In the oven of a shrink-wrapping machine, this divider lets a fan draw air down from the chamber and deliver it, underneath the divider, to a heater duct at the rear; 300 are needed a year. The fan box is of ferritic stainless sheet, 540 mm wide and 470 mm deep inside, and from its front left inside corner the fan's axis lies at (272, 204), four 16 mm posts tapped M8 stand at x = 92 and 462, y = 34 and 374, and the duct's front wall runs at y = 414 from x = 20 to the right wall, its lower edge level with the post tops. The fan, 220 mm in diameter, has its blades 5.25 mm below the post tops, air reaches 250 °C, hands clean the chamber and lift the divider out, and two rails on it over the posts carry 290 N. An M8 stud in each post clamps the divider under its 12 mm neck, and the rails slide under the studs' heads. The fan's supply is cut when the hood over the chamber opens.

The divider has to part suction from delivery, guard the blades and lift out. It is laser cut from flat 1.2 mm ferritic stainless steel, which needs no paint at 250 °C and grows with the box. Sharp corners and laser burrs would cut the hands that wipe it and lift it out, so its five outer corners are rounded to 3 mm, and all edges, those of the slots too, are deburred on both faces. At 538 x 468 mm it clears the walls by 1 mm. The rear edge steps forward to stay 3.5 mm off the duct, and an 18 mm tongue fills the strip beside it.

The grille lies within a 180 mm circle, so plain sheet covers the outer 20 mm of the blades and air can't escape upward there. Its slots are 4 mm wide: ISO 13857 accepts that with the blades 5.25 mm away, while a wider slot would need 10 mm. Bridges of 3 mm tie the 2 mm webs, which are then free over only about 42 mm.

The 5.25 mm holds only while nobody leans on the sheet. Were it held by its bending stiffness alone, a sheet without slots, borne at four corners some 355 mm apart, would sink under 50 N in its middle by about 0.039 x 50 x 355² / 31 600 = 8 mm. Stretching between the studs lessens that, but the slots weaken the sheet, and it can still come down on the blades. So the machine must be switched off, and the fan at rest, before anyone cleans here.

Four 9 mm holes let the M8 studs through into the posts, so that the guard comes off only with a spanner. The posts take the rails' load, on average 290 / 4 = 73 N each.

The model, in FreeCAD:

```python
"""Air guide.

The origin is the fan box's outer front left bottom corner: 1 mm to the left of the inside corner and 1 mm in front of it.
The plate's underside, which lies on the posts, is at z = 40.
All edges are deburred on both faces.
"""

import math

import FreeCAD as App
import Part
from FreeCAD import Vector

SIDES = (-1, 1)
CLEAR = {3: 3.4, 4: 4.5, 5: 5.5, 6: 6.6, 8: 9, 10: 11}
MID_Y = 268  # middle of fan and posts
TUB_T = 1
TUB_X = (57, 599)
TUB_Y = (63, 535)
TUB_Z = (590, 849)
TUB_AT = (TUB_X[0], TUB_Y[0], TUB_Z[0])
GUIDE_Z, GUIDE_T, AIR_INLET_D = 630, 1.2, 180
CORNER_R = 3  # for the hands that lift it
GRILLE_ROWS, GRILLE_SLOT, GRILLE_WEB, GRILLE_SPANS = 29, 4, 2, [(3.5, 41), (48, 86)]  # ISO 13857 for blades 5 under it
TUB_POST_X = (150, 520)
TUB_POST_SPAN = 340
TUB_POSTS = [(x, MID_Y + s * TUB_POST_SPAN / 2) for x in TUB_POST_X for s in SIDES]
FAN_X = 330
DUCT_X = (78, TUB_X[1] - TUB_T)
DUCT_Y = (478, TUB_Y[1] - TUB_T)


def slot(start, end, width):
    """A round-ended slot between two centres."""
    a, b = Vector(*start), Vector(*end)
    along = (b - a).normalize() * (width / 2)
    side = Vector(-along.y, along.x, 0)
    edges = [
        Part.Arc(a + side, a - along, a - side).toShape(),
        Part.LineSegment(a - side, b - side).toShape(),
        Part.Arc(b - side, b + along, b + side).toShape(),
        Part.LineSegment(b + side, a + side).toShape(),
    ]
    return Part.Face(Part.Wire(edges))


def grille():
    """The rows of slots that make up the fan's inlet."""
    rows = [(k - GRILLE_ROWS // 2) * (GRILLE_SLOT + GRILLE_WEB) for k in range(GRILLE_ROWS)]
    rims = [math.sqrt((AIR_INLET_D - GRILLE_SLOT) ** 2 / 4 - x**2) for x in rows]
    return [slot((x, s * start, 0), (x, s * min(end, rim), 0), GRILLE_SLOT)
        for x, rim in zip(rows, rims) for start, end in GRILLE_SPANS if rim > start for s in SIDES]


x0, x1, y0, y1 = TUB_X[0] + 2, TUB_X[1] - 2, TUB_Y[0] + 2, TUB_Y[1] - 2
notch_x, notch_y = DUCT_X[0] - 1, DUCT_Y[0] - 3.5
through = Vector(0, 0, GUIDE_T)

corners = [(x0, y0), (x1, y0), (x1, notch_y), (notch_x, notch_y), (notch_x, y1), (x0, y1), (x0, y0)]
outline = Part.makePolygon([Vector(x, y, GUIDE_Z) for x, y in corners])
plate = Part.Face(outline).extrude(through)

# the five outer corners are rounded; the inner one, beside the duct, is not
inner = Vector(notch_x, notch_y, GUIDE_Z + GUIDE_T / 2)
uprights = [edge for edge in plate.Edges if edge.BoundBox.ZLength > GUIDE_T / 2]
plate = plate.makeFillet(CORNER_R, [edge for edge in uprights if (edge.CenterOfMass - inner).Length > GUIDE_T])

# the fan's inlet, and its finger guard
fan_at = Vector(FAN_X, MID_Y, GUIDE_Z)
openings = [face.translated(fan_at).extrude(through) for face in grille()]
openings += [Part.makeCylinder(CLEAR[8] / 2, GUIDE_T, Vector(x, y, GUIDE_Z)) for x, y in TUB_POSTS]

# from the machine's coordinates to the piece's own origin
result = plate.cut(openings).translated(Vector(*TUB_AT) * -1)
Part.show(result)
```
